A feeder cabinet rolls into place on castors and then stands on jacking feet. One of these parts at each corner holds a foot and a castor.

- Datum: the cabinet's outer corner, at the underside of its 40 mm square steel sill tubes, 130 mm above the floor.
- Both foot and castor have M12 stems that screw in from below. The stems must miss the tubes.
- The foot is 80 mm across at the castor's axle height.
- The castor is 106 mm tall and swings through a radius of 64 mm. With the foot down it must hang at least 10 mm off the floor.
- This part may not stick out past the cabinet's sides.
- Load: 1,500 N on either stem.
- 80 needed yearly.

The stems can't enter the 40 mm tubes, so both sit 50 mm in from the cabinet's side, on a plate welded under the sill. An M12 stem then clears the tube by 4 mm. The foot is also 50 mm from the other side, and the castor is at 165 mm. That puts them 115 mm apart, and the swinging wheel passes the foot with 115 - 64 - 40 = 11 mm to spare.

The plate is S235, 210 x 100 x 12 mm, laser-cut with two tapped holes. Twelve millimetres gives one diameter of thread and leaves the castor 130 - 12 - 106 = 12 mm off the floor.

The load hangs only 10 mm beyond the tube's edge. Even if just 60 mm of the plate's length works, 1,500 x 10 / (60 x 12² / 6) is 10 N/mm².

The part in build123d (millimetres):

```python
"""Feeder pad. Its top lies on z = 0, the underside of the sill tubes.
The cabinet's outer corner is at (0, 50, 0), and x runs from there along the sill."""

from build123d import *

UP, DOWN = Vector(0, 0, 1), Vector(0, 0, -1)
RIGHT = Vector(1, 0, 0)
BACK = Vector(0, 1, 0)
ORIGIN = [(0, 0, 0)]
CUT = Mode.SUBTRACT
PAD_T = 12
FEEDER_FOOT_INSET = 50
CASTOR_INSET = 165


def at(origin, z=UP, x=None):
    """A place with its z axis, and if it matters its x axis, along the given ways."""
    return Plane(origin, x_dir=x or (BACK if abs(Vector(z).X) > 0.9 else RIGHT), z_dir=z).location


def block(x, y, z, mode=Mode.ADD, corner=0):
    """A block; each size is (from, to) or a centred length. corner rounds the edges along z."""
    (x0, x1), (y0, y1), (z0, z1) = [s if isinstance(s, tuple) else (-s / 2, s / 2) for s in (x, y, z)]
    with BuildSketch(Plane.XY.offset(z0)) as plan:
        with Locations(((x0 + x1) / 2, (y0 + y1) / 2)):
            if corner:
                RectangleRounded(x1 - x0, y1 - y0, corner)
            else:
                Rectangle(x1 - x0, y1 - y0)
    extrude(plan.sketch, z1 - z0, mode=mode)


def rod(d, length, points=ORIGIN, way=UP, mode=Mode.ADD):
    with Locations(*[at(p, way) for p in points]):
        Cylinder(d / 2, length, align=(Align.CENTER, Align.CENTER, Align.MIN), mode=mode)


def drill(d, depth, points=ORIGIN, way=DOWN):
    """Plain holes; at a thread's diameter, holes that are tapped right through."""
    rod(d, depth, points, way, CUT)


with BuildPart() as part:
    block((0, 210), 2 * FEEDER_FOOT_INSET, (-PAD_T, 0), corner=4)
    drill(12, PAD_T, [(FEEDER_FOOT_INSET, 0, 0)])
    drill(12, PAD_T, [(CASTOR_INSET, 0, 0)])

result = part.part
```
